- Floor of a drone's nose: it encloses the power board and carries the cameras and lamps. 20,000 a year.
- Datum: middle of the front cross member's underside; x forward, z up.
- Cross member: four 4.2 mm screws from below at x = −25 and 15, y = ±54.
- Above the rim: a foam seal, pressed to 1.6 mm against the cross member (x = −42 to 42), the nose cover and the battery socket's flange, which is 92 mm wide and runs back from the cross member to x = −75. The cover's edge is 330 mm wide from x = 53 and rounds off to a tip at x = 162.
- Power board: 185 × 76 mm, underside at z = −30; screws at x = −39 and 43, y = ±33, and at (110, 0). It carries up to 350 A in bursts.
- Battery socket on that board at x = −59; the pack is pushed down onto it.
- Hung below: tilt servo and camera near x = 77, lamps at (77, ±112), stereo camera at x = 131, all on M3 screws, with leads passing up inside.
- Hosed down; trapped water must get out.

A shallow tub with bosses, holes and a shaped rim is an injection moulding. With a 350 A board inside I choose a flame-retardant PC-ABS.

The rim follows the cover at the front and narrows to a 92 mm tongue under the cross member, just wide enough for the board and socket. Ears beside the tongue take the four screws. Their bosses stand 1.6 mm above the rim, so tightening the screws always presses the foam by the same amount.

The tub is about 39 mm deep with 2.5 mm walls. The sides have 3° of draft, so it leaves the mould easily. Five bosses hold the board at its height. Two more posts stand under the ends of the battery socket, because a pack pushed home would otherwise bend the board there.

The floor has clearance holes for the hanging units and a cable hole for each. The camera's is larger, 12 mm, for a grommet with a second, open bore that drains and vents the nose.

The model, in FreeCAD:

```python
"""Nose tray, in the aircraft's coordinates: the brief's datum lies at (335, 0, 586)."""

import math

import FreeCAD as App
import Part
from FreeCAD import Vector

DRAFT = 1
WALL = 2.5
PILOT, SCREW_CLEAR, BOSS_D = 2.3, 3.4, 7  # for 2.9 thread-forming screws and M3
FRONT = (335, 618)
CROSS_W = 84
CROSS_H = 64
TWIN_D = 12
GASKET_T = 2
GASKET_SET = 0.8 * GASKET_T
BATTERY_X = 208
PLUG_X = 68
NOSE_X = (283, 497)
NOSE_HALF = 165
NOSE_FLOOR = 545
NOSE_RIM = FRONT[1] - CROSS_H / 2
BULKHEAD_X = FRONT[0] + CROSS_W / 2
TRAY_SCREWS = [(x, y) for x in (310, 350) for y in (-54, 54)]
POWER_Z = 556
POWER_SCREWS = [(x, y) for x in (296, 378) for y in (-33, 33)] + [(445, 0)]
SHELF_HALF = 134
DAM_X = BULKHEAD_X + 10.5
TRAY_RIM = NOSE_RIM - GASKET_SET
CAMERA_AT, SERVO_Y, LAMP_AT, VISION_X = (412, 0, 507), 40, (412, 112), 466  # under the chin
CHIN_SCREWS = [(CAMERA_AT[0] + x, SERVO_Y + 6) for x in (-9, 9)] + [(LAMP_AT[0], side * LAMP_AT[1] + y) for side in (1, -1) for y in (-12, 12)] + [(VISION_X, -35), (VISION_X, 35)]
CAMERA_TIE = [(CAMERA_AT[0] + 13, y) for y in (-60, -52)]
CHIN_WAYS = [(CAMERA_AT[0], SERVO_Y + 10), (CAMERA_AT[0], -56), (LAMP_AT[0], LAMP_AT[1]), (LAMP_AT[0], -LAMP_AT[1]), (VISION_X, 0)]


def discs(d, places, start, end, draft=0):
    """Round solids from start to end; with draft they narrow on the way."""
    height, along = abs(end - start), Vector(0, 0, end - start)
    if draft:
        tip = d / 2 - height * math.tan(math.radians(draft))
        return [Part.makeCone(d / 2, tip, height, Vector(x, y, start), along) for x, y in places]
    return [Part.makeCylinder(d / 2, height, Vector(x, y, start), along) for x, y in places]


def outline(points, z, inset=0):
    """A polygon at height z, moved inwards by inset; the third number rounds each corner."""
    if sum(a[0] * b[1] - a[1] * b[0] for a, b in zip(points, [*points[1:], points[0]])) < 0:
        points = points[::-1]
    corners = []
    for a, p, b in zip(points[-1:] + points[:-1], points, points[1:] + points[:1]):
        u = Vector(p[0] - a[0], p[1] - a[1], 0).normalize()
        v = Vector(b[0] - p[0], b[1] - p[1], 0).normalize()
        m, n = Vector(-u.y, u.x, 0), Vector(-v.y, v.x, 0)  # inward normals of the two sides
        r = p[2] if u.cross(v).z > 0 else -p[2]  # negative in a hollow corner
        centre = Vector(p[0], p[1], z) + (m + n) * (r / (1 + m.dot(n)))
        corners.append([centre - d * (r - inset) for d in (m, (m + n).normalize(), n)])
    edges = []
    for corner, after in zip(corners, corners[1:] + corners[:1]):
        edges += [Part.Arc(*corner).toShape(), Part.makeLine(corner[2], after[0])]
    return Part.Wire(edges)


def both_sides(half):
    """The corners of an outline that is symmetric about its first axis."""
    return [*half, *[(p[0], -p[1], *p[2:]) for p in half[::-1] if p[1]]]


def tapered(points, start, end, draft):
    """A solid from start to end that narrows on the way."""
    inset = abs(end - start) * math.tan(math.radians(draft))
    return Part.makeLoft([outline(points, start), outline(points, end, inset)], True, True)


def pilots(places, start, end):
    """Moulded holes for thread-forming screws."""
    return discs(PILOT + 0.1, places, start, end, 0.6)


def nose_corners(front, sides, inset):
    tip, half = NOSE_X[1] - front - inset, NOSE_HALF - sides - inset
    return [(424 - 0.55 * front - 0.4 * inset, half, 45 - inset), (tip, 66 - 0.3 * sides - 0.3 * inset, 60 - inset)]


def tray_corners(inset):
    """Its rim lies under the battery socket, the front beam and the cover."""
    tongue, step, wing, dam = 46 - inset, BULKHEAD_X - 7 + inset, SHELF_HALF - inset, DAM_X + 0.5 + inset
    return both_sides([(BATTERY_X + 52 + inset, tongue, 7 - inset), (step, tongue, 4 + inset), (step, wing, 7 - inset), (dam, wing, 4 + inset), (dam, NOSE_HALF - inset, 7 - inset), *nose_corners(0, 0, inset)])


floor = NOSE_FLOOR + WALL
part = tapered(tray_corners(0), TRAY_RIM, NOSE_FLOOR, 3)
part = part.makeFillet(3, [e for e in part.Edges if e.CenterOfMass.z < NOSE_FLOOR + 0.01])

ledge = Part.Face(outline([(300, -62, 6), (360, -62, 6), (360, 62, 6), (300, 62, 6)], TRAY_RIM)).extrude(Vector(0, 0, -3))
part = part.fuse(ledge).removeSplitter()
part = part.fuse(discs(9, TRAY_SCREWS, TRAY_RIM, NOSE_RIM)).removeSplitter()  # these set the seal's squeeze
part = part.cut(tapered(tray_corners(WALL), TRAY_RIM, floor, 3))

bosses = discs(BOSS_D, POWER_SCREWS, floor, POWER_Z, DRAFT)
bosses += discs(4, [(BATTERY_X + PLUG_X, y) for _, y in POWER_SCREWS[:2]], floor, POWER_Z, DRAFT)
part = part.fuse(bosses).removeSplitter()
part = part.cut(pilots(POWER_SCREWS, POWER_Z, floor - 0.5))
for d, places in ((4.5, TRAY_SCREWS), (SCREW_CLEAR, CHIN_SCREWS + CAMERA_TIE), (10, CHIN_WAYS), (TWIN_D, CHIN_WAYS[1:2])):
    part = part.cut(discs(d, places, NOSE_FLOOR, NOSE_RIM))

result = part.removeSplitter()
Part.show(result)
```
